This piece joins a robot's turning gearbox to its plinth. Datum: centre of its underside.

- Below: a recess, Ø498; eight M16 threads, 28 deep in S235, on Ø380, from 22.5° in steps of 45°; two Ø12 pins on Ø380 at 11.25 and 191.25°.
- The gearbox enters from below: body Ø284, flange Ø340 × 30 with its upper face at height 56. Sixteen M12 × 50 screws on Ø312, first at 11.25°, pass up through the flange; one Ø12 pin at −112.5°.
- Top face at height 79. Six of the M16 screws also hold a stop segment there. A toothed ring, Ø285 to 324, turns on the face, over the M12 threads; its tooth slides from 19 to 71°.
- Two Ø25 stop pins, 20 deep, at radius 188, at 102.6 and −12.6°.
- Between the tooth and each end of the stop segment lies a crush tube. In a run-away one folds, and pushes the segment with up to 130 kN, 180 mm from the axis.
- Eight Ø22 key passages on Ø380, 13° either side of 45, 135, 225 and 315°.
- An 8 mm gauge pin on Ø380 at 135°.
- Torque 9,000 N m peak. Tilting moment up to 11,000 N m, the gearbox's limit. 12 a year.

Everything hangs from one inner shoulder. The ring is Ø496 outside, bored to 346 from below so the gearbox flange has 3 mm all round, and to 284 above height 56, where it centres the gearbox body. That leaves a shoulder 23 mm thick; the M12 screws reach 20 mm into it, 1.7 diameters.

Peak torque passes by friction. At 0.15, each M12 must clamp with 9,000 / (16 × 0.156 × 0.15) = 24 kN, and each M16 with 39 kN. Both are moderate for their size. Tilting pulls the outermost M12 with 4 × 11,000 / (16 × 0.312) = 8.8 kN and the outermost M16 with 14.5 kN, so neither joint opens.

The stop asks more of the M16 screws. 130 kN at 180 mm is 23,400 N m; if they bear it all, each must clamp with 23,400 / (8 × 0.19 × 0.15) = 103 kN. Class 8.8 gives about 80 kN, so they must be of class 10.9, tightened to 110 kN. In S235 that class wants about 1.4 diameters of thread, 22 mm. M16 × 90 under the tooth, and M16 × 120 where 13.5 mm of segment lies under the head, enter the plinth by 27.5 mm; screws 10 mm shorter would enter by only 17.5.

S355 is flame-cut to a ring and turned, which gives bore, shoulder and faces a common axis. The holes are drilled, and those for pins reamed, on the mill.

Two of the eight M16 holes, at 22.5 and 67.5°, lie under the sliding tooth. They are counterbored 16.5 deep, so the heads sit 0.5 below the face. The other six are plain, since the stop segment lies over them. Two M6 clearance holes in the shoulder hold the ring on the mill.

CAD program (FreeCAD, mm):

```python
"""Base ring."""

import math

import FreeCAD as App
import Part
from FreeCAD import Vector


def polar(radius, angle, z=0):
    return Vector(radius * math.cos(math.radians(angle)), radius * math.sin(math.radians(angle)), z)


GAUGE_D = 8
PLINTH_TOP = 566
FLANGE_T = 30
RING_RECESS = 2  # milled after welding
RING_UNDER = PLINTH_TOP + FLANGE_T - RING_RECESS
RING_D, RING_TOP, RING_CIRCLE, RING_BORE = 496, 673, 380, 346
TURRET_TOP = 750
TURRET_T = 30
KEY_HOLE_D = 22
PLINTH_SPREAD = 13
A1_GAUGE_ANGLE = 135
DRAG_ANGLE = 45
DRAG_TOOTH = 16
STRIKER_R = 188
STRIKER_D = 45
DRAG_PIN_D = 25
DRAG_PIN_L = 40
DRAG_PIN_AT = (160, 99)
STOP_PAST = 3
CYCLOID_FACE, CYCLOID_BODY, CYCLOID_FLANGE_T = -100, 284, 30
CYCLOID_CASE_BOLTS = (16, 12, 312)
CYCLOID_CASE_DOWEL = 22.5
METRIC = {6: (1, 6.6, 10, 11, 5), 16: (2, 17.5, 24, 26, 14)}
UP, DOWN = Vector(0, 0, 1), Vector(0, 0, -1)


def circle_of(count, diameter, z=0, start=None):
    """Points on a bolt circle; without a start angle they straddle the x axis."""
    start = 180 / count if start is None else start
    return [polar(diameter / 2, start + 360 * k / count, z) for k in range(count)]


def drilled(spots, along, d, depth):
    """Through holes."""
    return [Part.makeCylinder(d / 2, depth + 1, s - along * 0.5, along) for s in spots]


def cleared(spots, along, size, depth, counter=0):
    """Clearance holes for a screw, with a counterbore of that depth."""
    tools = drilled(spots, along, METRIC[size][1], depth)
    if counter:
        heads = [Part.makeCylinder(METRIC[size][3] / 2, counter + 0.5, s - along * 0.5, along) for s in spots]
        tools = [tool.fuse(head) for tool, head in zip(tools, heads)]
    return tools


def reamed(spots, along, d, depth):
    """Blind holes with a drill point."""
    tools = []
    for s in spots:
        bore = Part.makeCylinder(d / 2, depth + 0.5, s - along * 0.5, along)
        point = Part.makeCone(d / 2, 0, 0.3 * d, s + along * depth, along)
        tools.append(bore.fuse(point))
    return tools


PLINTH_BOLT_ANGLES = [DRAG_ANGLE + 90 * k + side * PLINTH_SPREAD for k in range(4) for side in (-1, 1)]  # from axis 1
RING_DOWEL_ANGLE = 11.25
A1_Z = TURRET_TOP - TURRET_T + CYCLOID_FACE
RING_H, RING_SEAT = RING_TOP - RING_UNDER, A1_Z + CYCLOID_FLANGE_T - RING_UNDER
RING_BOLTS, RING_DOWELS = circle_of(8, RING_CIRCLE, RING_H), circle_of(2, RING_CIRCLE, start=RING_DOWEL_ANGLE)
A1_ANGLE = -90  # where the drive's x axis points
CRUSH_ANGLE = STOP_PAST + math.degrees(math.asin(STRIKER_D / 2 / STRIKER_R)) + DRAG_TOOTH  # from the tooth's place to each tube's mouth


def by_crush_tube(side, outward, along, z=0):
    """A point in the stop segment, so far out from axis 1 and so far along a crush tube from its mouth."""
    turn = App.Rotation(Vector(0, 0, 1), DRAG_ANGLE + side * CRUSH_ANGLE)
    return turn.multVec(Vector(outward, side * along, z))


def in_segment(spot):
    """Whether the stop segment covers this hole of the base ring."""
    seen = App.Rotation(Vector(0, 0, 1), -DRAG_ANGLE).multVec(spot)
    return seen.x < RING_CIRCLE / 4


DRAG_PINS = [by_crush_tube(side, *DRAG_PIN_AT, RING_H) for side in (-1, 1)]
RING_FIXTURE = circle_of(2, CYCLOID_CASE_BOLTS[2], RING_H, 0)  # they hold the base ring on the mill
COVERED_BOLTS = [p for p in RING_BOLTS if in_segment(p)]
OPEN_BOLTS = [p for p in RING_BOLTS if not in_segment(p)]  # the tooth passes over these two
M16_SINK = 16.5

# Half section, with lead-in chamfers and a rounded outer top corner
EDGE, ROUND = 1, 4
bore, outer, body = RING_BORE / 2, RING_D / 2, CYCLOID_BODY / 2
straights = Part.makePolygon([Vector(x, 0, z) for x, z in (
    (outer - ROUND, RING_H),
    (body + EDGE, RING_H), (body, RING_H - EDGE),
    (body, RING_SEAT + EDGE), (body + EDGE, RING_SEAT),
    (bore, RING_SEAT),
    (bore, EDGE), (bore + EDGE, 0),
    (outer - EDGE, 0), (outer, EDGE),
    (outer, RING_H - ROUND))])
back = ROUND * (1 - math.sqrt(0.5))
corner = Part.Arc(Vector(outer, 0, RING_H - ROUND), Vector(outer - back, 0, RING_H - back), Vector(outer - ROUND, 0, RING_H))
profile = Part.Face(Part.Wire(straights.Edges + [corner.toShape()]))
ring = profile.revolve(Vector(0, 0, 0), Vector(0, 0, 1), 360)

# Threads are plain, at their major diameter
case_count, case_size, case_circle = CYCLOID_CASE_BOLTS
holes = drilled(circle_of(case_count, case_circle, RING_H), DOWN, case_size, RING_H - RING_SEAT)
holes += reamed(RING_DOWELS, UP, 12.02, 18)
holes += cleared(COVERED_BOLTS, DOWN, 16, RING_H)
holes += cleared(OPEN_BOLTS, DOWN, 16, RING_H, counter=M16_SINK)
holes += reamed([polar(case_circle / 2, A1_ANGLE - CYCLOID_CASE_DOWEL, RING_SEAT)], UP, 11.98, 15)
holes += reamed(DRAG_PINS, DOWN, DRAG_PIN_D - 0.02, DRAG_PIN_L / 2 + 1)
holes += reamed([polar(RING_CIRCLE / 2, A1_GAUGE_ANGLE, RING_H)], DOWN, GAUGE_D, 15)
holes += drilled([polar(RING_CIRCLE / 2, a, RING_H) for a in PLINTH_BOLT_ANGLES], DOWN, KEY_HOLE_D, RING_H)
holes += cleared(RING_FIXTURE, DOWN, 6, RING_H - RING_SEAT)

result = ring.cut(holes)
Part.show(result)
```
